Robot joints in a massage salon have a plastic cap over their electronics. Oil splashes and wet cloths must be kept out where cap and housing meet.

- Housing rim: the end of a round barrel, 122 mm outside and 114.6 mm inside, cut at 11 degrees from square.
- The cap's rim is parallel to it and about 3.2 mm wide. It begins about 1 mm outside the barrel's bore and ends 0.5 mm beyond the barrel's outside.
- The cap's screws pull down on fixed stops, which leave a gap of 1 mm between the rims. The seal can't be tightened further.
- Four thin ribs on the cap enter the barrel with 0.15 mm of play, so nothing may stand into the bore.
- The cap is thin plastic and must not be bowed by the seal.
- The seal should stay on the housing when the cap comes off.
- 900 a year.

With fixed stops and a thin cap, the seal has to fill the gap with very little force. Solid rubber would push back too hard, so I choose closed-cell foam, 1.5 mm thick. In the 1 mm gap it is squeezed by a third.

A flat ring can be die-cut from self-adhesive sheet, and the adhesive keeps it on the housing. Since the barrel is cut at 11 degrees, its rim is longer than it is wide. The outline is 123.9 x 121.6 mm and the hole 118 x 115.8 mm: two half circles with a short straight between them, close enough to the true oval.

The ring is 2.9 to 3 mm wide. Its outline lies 0.2 mm inside the barrel's outer edge at the long and short axes and about level with it in between. The ring stays about 0.6 mm back from the bore at the long and short axes, and a little more in between. It needs this room: a soft ring of this size is cut and stuck on to about half a millimetre, so one that stays only 0.1 mm back can stand some 0.4 mm into the bore, where the cap's ribs enter. Hardly any sealing width is lost, as the cap's rim begins about 1 mm outside the bore.

The part in CadQuery (millimetres):

```python
"""Large cap gasket."""

import math
import cadquery as cq

barrel = 122
rim_slope = 11
register = 114.6
GASKET_T = 1.5


def cos(angle):
    return math.cos(math.radians(angle))


def gasket_ovals():
    """Length and width of the outline and of the hole: they follow the slanted rim."""
    return [(round(d / cos(rim_slope), 1), d) for d in (barrel - 0.4, register + 1.2)]       # the hole stays 0.6 back from the bore, as the soft ring is stuck on to about 0.5


outline, hole = gasket_ovals()
gasket = cq.Workplane("XY").slot2D(*outline).slot2D(*hole).extrude(GASKET_T)

result = gasket
```
